- Job: the movable front part of a block plane's sole. Sliding it sets the gap in front of the blade.
- Datum: the sole, and the axis of the M6 × 1 clamping screw at mid-travel.
- Recess in the cast body: 44 mm wide, 3.5 mm deep, open at the toe. The toe's end is an arc of 57.2 mm radius, 23 mm in front of the axis.
- The rear edge must lie 22 mm behind the axis, straight across.
- Over the screw the body has a pocket 11 mm wide, lengthened for the travel, with its roof 11.8 mm above the sole.
- The screw comes from above and ends 5 mm above the sole.
- Travel 1.9 mm each way, then clamped upward. A finger presses down with 50 N.
- The underside must be unbroken and flush with the body to 0.05 mm. It rubs on wood and is wiped with oil.
- 20,000 a year, each staying with one body.

A flat plate with one boss suits a small sand casting, and grey iron wears like the body around it. The edges are milled to 43.9 mm, so the plate slides with 0.1 mm of play and hardly skews.

At 3.5 mm the plate alone is too thin for a blind M6 thread. A 10 mm boss rises to 11.5 mm, 0.3 mm under the pocket's roof, so that the clamp pulls the plate against the recess and not the boss against the roof. The thread is 8 mm deep and the screw fills 6.5 mm of it. The hole under it is drilled with a flat end and leaves 1.9 mm of sole; a pointed drill would come closer.

The last cut on the underside is ground with the plate screwed into its own body, which makes the two flush without fitting. From then on they are a pair.

The model, in CadQuery:

```python
"""Toe plate. The origin lies on the sole, 24 mm behind the screw's axis; the toe points to +x and the boss to +z."""

from math import sqrt
import cadquery as cq

TOE = 47
WIDTH = 51
END_BULGE = 6
MOUTH_W = 44
GAP, PLATE_T, PLATE_PLAY = 2, 3.5, 0.1
PLATE_BOSS_D = 10
PLATE_BOSS_Z = 11.5
PLATE_TAP = 8  # blind, so that the sole is unbroken
KNOB_X = 24
THREAD, PITCH = 6, 1


def arc_radius(chord, rise):
    return (chord * chord / 4 + rise * rise) / (2 * rise)


radius = arc_radius(WIDTH, END_BULGE)
half_w = (MOUTH_W - PLATE_PLAY) / 2
corner_x = TOE - radius + sqrt(radius**2 - half_w**2)

plate = (
    cq.Workplane("XY")
    .moveTo(GAP, -half_w)
    .lineTo(corner_x, -half_w)
    .threePointArc((TOE, 0), (corner_x, half_w))
    .lineTo(GAP, half_w)
    .close()
    .extrude(PLATE_T)
)

boss = cq.Workplane("XY", origin=(KNOB_X, 0, 0)).circle(PLATE_BOSS_D / 2).extrude(PLATE_BOSS_Z)
plate = plate.union(boss)

# The room of a blind thread, and of the drill that runs on under it. A flat drill spares the sole.
boss_top = cq.Workplane("XY", origin=(KNOB_X, 0, PLATE_BOSS_Z))
thread = boss_top.circle(THREAD / 2).extrude(-PLATE_TAP)
drill = boss_top.circle((THREAD - PITCH) / 2).extrude(-PLATE_TAP - 1.6 * PITCH)

result = plate.cut(thread).cut(drill)
```
